A cross wall between two floors in a drone's pod. It keeps the upper one, which bears the batteries, from swaying sideways, and holds the servo of the lens shutter. y is left, z up.

- Lower floor's top at z -131, upper floor's underside at z -76. Both are 3 mm thick, 96 mm wide, and have slots 14.2 x 3.2 at y 2 and 30.
- Side webs butt against its front face at each edge, outer faces at y ±48.
- Servo: case 23.5 x 8 x 17, shaft down at y -33, output face at z -130.8. The case runs from y -39 to -15.5; two M2 bolts at y -41.75 and -12.75, z -124.8. Stall torque is 0.45 N m.
- Landing: the batteries press down with about 400 N.
- Weight matters. 60 a year.

A plate in its own plane is the stiffest answer to sway, so I fill the whole 96 x 55 mm between the floors with 3 mm plywood, cut by laser. Two 14 mm tabs at top and bottom go through the floors; the lower ones are glued, the upper ones stay dry.

The servo stands in an opening 23.9 mm wide, cut up from the lower edge to z -113.3, so its shaft can reach down past the floor. Its tabs bolt flat against the plate through 2.2 mm holes. At stall the bolts, 29 mm apart, see 450 / 29 = 16 N.

That leaves the other side free for a 44 x 34 mm window to save weight. The weakest level is where window and servo opening overlap in height. There 28 mm of width remains, and even if the wall took the batteries' full 400 N alone, it would see 400 / (28 x 3) = 4.8 MPa.

The part in build123d (millimetres):

```python
"""Pod frame. Flat: x is the airframe's y, y is its z"""

from build123d import *

MICRO_SERVO = (23.5, 8, 17, 6, 6, 17)
TAB_T = 1.5
TAB_L = 5.5
PLY = 3
TRAY_W = 96
TRAY_Z = -131
PILLAR_L = 55
POD_FRAME_X, FRAME_TABS_Y, FRAME_TAB_W = -74, (2, 30), 14
CRANK_AT = (POD_FRAME_X - TAB_T / 2, -33, TRAY_Z + 0.2)
Y = Vector(0, 1, 0)
Z = Vector(0, 0, 1)
CUT = Mode.SUBTRACT


def facing(at, way, x_dir=None):
    """The place of a part whose z points along way."""
    return Plane(at, x_dir=x_dir, z_dir=way).location


def point(place, at=(0, 0, 0)):
    return (place * Pos(at)).position


def servo_holes(size):
    """The two tab holes, in the servo's frame: z is the output's axis and the case hangs below."""
    length, _, _, axis, tabs, _ = size
    return [(axis + TAB_L / 2, 0, -tabs), (axis - length - TAB_L / 2, 0, -tabs)]


LENS_SERVO = facing(CRANK_AT, -Z, -Y)

length, _, height, axis, *_ = MICRO_SERVO
with BuildPart() as frame:
    with BuildSketch():
        with Locations((0, TRAY_Z + PILLAR_L / 2)):
            Rectangle(TRAY_W, PILLAR_L)
            with Locations(*[(y, 0) for y in FRAME_TABS_Y]):
                Rectangle(FRAME_TAB_W, PILLAR_L + 2 * PLY)
        with Locations((CRANK_AT[1] - axis + length / 2, CRANK_AT[2])):
            Rectangle(length + 0.4, 2 * height + 1, mode=CUT)
        with Locations(*[tuple(point(LENS_SERVO, hole))[1:] for hole in servo_holes(MICRO_SERVO)]):
            Circle(1.1, mode=CUT)
        with Locations((18, TRAY_Z + PILLAR_L / 2)):
            RectangleRounded(44, 34, 6, mode=CUT)  # lightening
    extrude(amount=PLY)

result = frame.part
```
